Front half of a small camera's tilting housing. It holds the camera module square and carries the window.

Datum: where tilt axis (x) and lens axis (y) cross; the lens looks toward −y, mm.
- Rear half: meets at y −3.5, outline 20 wide and 21.6 high, corners bevelled 3.1 × 4.2, wall 1.1. Its −x side has a 1.2 slot at z 0, open at the seam, for the camera's lead. The lead leaves through a hollow trunnion on the tilt axis, 4 across, whose key reaches y −1.9 in the slot. Pads inside both sides begin at y −2.6.
- Camera module: square holder 8.5, front face at y −9; lens 6.2 across, reaching y −12.7.
- Window: 12.6 across, 1.15 thick, back at y −12.9.
- Trim ring: 18 outside, 16 inside, from y −13 to −14.2.
- The housing turns ±90° in a gap 20.8 wide.
- The horizon may lean by half a degree at most.
- Indoors and in gardens, 200,000 a year.

The horizon is the demanding point. A round lens hole centres the module but doesn't stop it from turning, so four ribs pinch the square holder 3.4 mm above and below the axis. Their faces are narrow crests of 0.3 mm, so that they give, and stand 0.03 mm inside the holder's sides, which leaves it no play in this half. Lead-ins at their tips guide the holder to its seat at y −9.

I mould the piece in ABS, which glues well to window, ring and rear half. The bevelled block runs into a round barrel of 18.6 mm. A spigot of 15.9 mm on its face centres the trim ring, and a pocket inside that takes the window.

At the seam a lip stands 0.8 mm into the rear half and locates it. A small tongue closes the mouth of the lead's slot once the lead lies in it. That way the lead goes in sideways with its plug already on.

The ribs pinch because the seam takes most of the half degree. The lip has 0.06 mm of play and the tongue 0.05 mm, so this half can sit askew in the rear one by (0.06 + 0.05)/(6.4 + 9.9), or 0.39°. Ribs 1 mm wide with 0.03 mm of play each would let the module lean by another 0.06/7.8, or 0.44°. That would make 0.83°, a third of a degree too much. With the holder pinched, the 0.39° remains. The 0.11° to spare is only 0.007 mm at each rib, and the ribs may give less evenly than that. So a jig also keeps the sides of the two halves in line while the glue sets.

The model, in CadQuery:

```python
"""Camera front."""

import math
import cadquery as cq

DRAFT = 1
SLIM_DRAFT = 0.6  # ribs, bosses and bores
WALL = 1.0
PLAY = 0.1
HEAD_W, HEAD_H, HEAD_BEVEL, HEAD_WALL = 20, 21.6, (3.1, 4.2), 1.1
HEAD_SPLIT = -3.5
HEAD_FRONT = -7.2
BARREL_D, BARREL_FROM, LENS_Y = 18.6, -9.8, -14.2
BEZEL_D = 18
BEZEL_Y = -13
WINDOW_D = 12.6
LENS_D = 6.2
MODULE_Y = -9
HOLDER_W = 8.5
CLOCK_RIB_Z, CLOCK_PINCH = 3.4, 0.03  # four ribs pinch the module's square holder, which keeps it level
CREST_W, CREST_H = 0.3, 0.25  # the ribs' narrow faces, which give as the holder goes in
TRUNNION_D = 4
LEAD_SLOT = 1.2


def lean(height, angle=DRAFT):
    return abs(height) * math.tan(math.radians(angle))


def pin(d, tip, root, angle=SLIM_DRAFT):
    """A round boss or core pin along the lens axis, d across at its tip and drafted wider toward its root."""
    direction = cq.Vector(0, 1 if root > tip else -1, 0)
    return cq.Solid.makeCone(d / 2, d / 2 + lean(root - tip, angle), abs(root - tip), cq.Vector(0, tip, 0), direction)


def lofted(*sections):
    return cq.Workplane(obj=cq.Solid.makeLoft(list(sections), True))


def head_section(y, inset=0.0):
    """The head's bevelled block across the lens axis; it is widest at its seam."""
    inset += lean(y - HEAD_SPLIT)
    x, z = HEAD_W / 2 - inset, HEAD_H / 2 - inset
    bevel_x, bevel_z = (size - 0.55 * inset for size in HEAD_BEVEL)
    half = [(x - bevel_x, -z), (x, bevel_z - z), (x, z - bevel_z), (x - bevel_x, z)]
    corners = half + [(-px, pz) for px, pz in reversed(half)]
    return cq.Wire.makePolygon([cq.Vector(px, y, pz) for px, pz in corners], close=True)


def barrel_section(y, d):
    """A circle in eight arcs, one for each side of the block."""

    def at(angle):
        return cq.Vector(d / 2 * math.cos(math.radians(angle)), y, d / 2 * math.sin(math.radians(angle)))

    angles = [-57, -33, 33, 57, 123, 147, 213, 237, 303]
    arcs = [cq.Edge.makeThreePointArc(at(a), at((a + b) / 2), at(b)) for a, b in zip(angles, angles[1:])]
    return cq.Wire.assembleEdges(arcs)


lip, spigot = HEAD_SPLIT + 0.8, BEZEL_D / 2 - WALL - 0.03

front = lofted(head_section(HEAD_SPLIT), head_section(HEAD_FRONT), barrel_section(BARREL_FROM, BARREL_D))

barrel = (
    cq.Workplane("XY")
    .polyline([
        (0, BARREL_FROM),
        (BARREL_D / 2, BARREL_FROM),
        (BARREL_D / 2 - 0.05, BEZEL_Y + 0.3),
        (BARREL_D / 2 - 0.3, BEZEL_Y),
        (spigot, BEZEL_Y),
        (spigot, LENS_Y + 0.15),
        (WINDOW_D / 2 + 0.5, LENS_Y + 0.15),
        (WINDOW_D / 2 + 0.12, LENS_Y + 0.4),
        (WINDOW_D / 2 + 0.12, LENS_Y + 1.3),
        (0, LENS_Y + 1.3),
    ])
    .close()
    .revolve(360, (0, 0, 0), (0, 1, 0))
)
front = front.union(barrel)
front = front.union(lofted(head_section(HEAD_SPLIT, HEAD_WALL + 0.06), head_section(lip, HEAD_WALL + 0.06)))

cavity = lofted(
    head_section(lip, HEAD_WALL + WALL),
    head_section(HEAD_FRONT + 0.4, HEAD_WALL + WALL),
    barrel_section(BARREL_FROM + 0.4, BARREL_D - 3.6),
    barrel_section(LENS_Y + 2.4, BARREL_D - 3.8),
)
front = front.cut(cavity)
front = front.union(cq.Workplane(obj=pin(LENS_D + 2.1, MODULE_Y, LENS_Y + 2)))  # seat of the camera module

crest, top = HOLDER_W / 2 - CLOCK_PINCH, MODULE_Y + 2
for width, face in ((WALL, crest + CREST_H), (CREST_W, crest)):  # the ribs, then their crests
    root_width = width + 2 * lean(top + 0.1 - LENS_Y, SLIM_DRAFT)
    for z in (-CLOCK_RIB_Z, CLOCK_RIB_Z):
        drafted = (
            cq.Workplane("YZ")
            .polyline([
                (LENS_Y, z - root_width / 2),
                (top + 0.1, z - width / 2),
                (top + 0.1, z + width / 2),
                (LENS_Y, z + root_width / 2),
            ])
            .close()
            .extrude(HEAD_W / 2, both=True)
        )
        clock_rib = (
            cq.Workplane("XY", origin=(0, 0, z - 1))
            .polyline([
                (2, LENS_Y + 2),
                (7.6, LENS_Y + 2),
                (7.6, top),
                (face + 0.5, top),
                (face, top - 0.7),
                (face, MODULE_Y - 0.2),
                (2, MODULE_Y - 0.2),
            ])
            .close()
            .extrude(2)
            .intersect(drafted)
        )
        front = front.union(clock_rib).union(clock_rib.mirror("YZ"))

front = front.cut(cq.Workplane(obj=pin(LENS_D + PLAY, LENS_Y, 0)))

# closes the lead's slot in the back
slot_from, slot_to = HEAD_SPLIT - 0.2, -TRUNNION_D / 2 - 0.15
slot_plug = (
    cq.Workplane("XY")
    .box(HEAD_W / 2 - 0.1 - 8, slot_to - slot_from, LEAD_SLOT - 0.1, centered=False)
    .translate((0.1 - HEAD_W / 2, slot_from, 0.05 - LEAD_SLOT / 2))
)
front = front.union(slot_plug)

result = front
```
